Background: the cross-hairs of a surveying telescope are etched on a small glass disc. Their position defines the sight line, so a fitter must be able to shift them sideways and leave them locked.

Datum: the etched face; plus is toward the eye.
- Glass: 9.94 mm diameter, 1.5 mm thick, lying at −1.5 to 0 mm
- Image to be passed: 6.3 mm diameter
- Holder: 17.5 mm bore, with a flat shoulder at +2.6 mm
- Four M2 screws point inward through the holder at +1.3 mm, 90 degrees apart
- Shift needed: 0.5 mm in every direction
- A prism's face lies at −2.3 mm
- The eyepiece's 13 mm tip moves between +0.3 and +2.6 mm and must stay free at any shift
- 2,000 a year

Half a millimetre of shift in a 17.5 mm bore gives the outside diameter at once: 16.5 mm. The cell is a short ring from −2.1 to +2.6 mm. It lies flat against the holder's shoulder and clears the prism by 0.2 mm.

Inside it has three steps. A 10 mm seat, 1.5 mm deep, takes the glass, which is bonded in with 0.03 mm of glue all round. A lip with an 8.5 mm opening supports the glass and passes the 6.3 mm image. Toward the eye the bore widens to 14.2 mm. That leaves 0.6 mm round the eyepiece's tip, so even at full shift they don't touch.

The four screws bear on the wall beside this wide bore, 1.15 mm thick, and not on the glass.

Brass C360 turns cleanly to such thin steps, all on one axis.

The part in CadQuery (millimetres):

```python
"""Reticle cell."""

import cadquery as cq

RETICLE_CELL_D = 16.5
RETICLE_CELL_Z = (-2.1, 2.6)

low, high = RETICLE_CELL_Z
radius = RETICLE_CELL_D / 2

# Half section as (radius, z), with the outer chamfers drawn in
section = [
    (8.5 / 2, low),
    (radius - 0.3, low),
    (radius, low + 0.3),
    (radius, high - 0.2),
    (radius - 0.2, high),
    (14.2 / 2, high),
    (14.2 / 2, 0),
    (10 / 2, 0),
    (10 / 2, -1.5),
    (8.5 / 2, -1.5),
]

result = cq.Workplane("XZ").polyline(section).close().revolve(360, (0, 0), (0, 1))
```
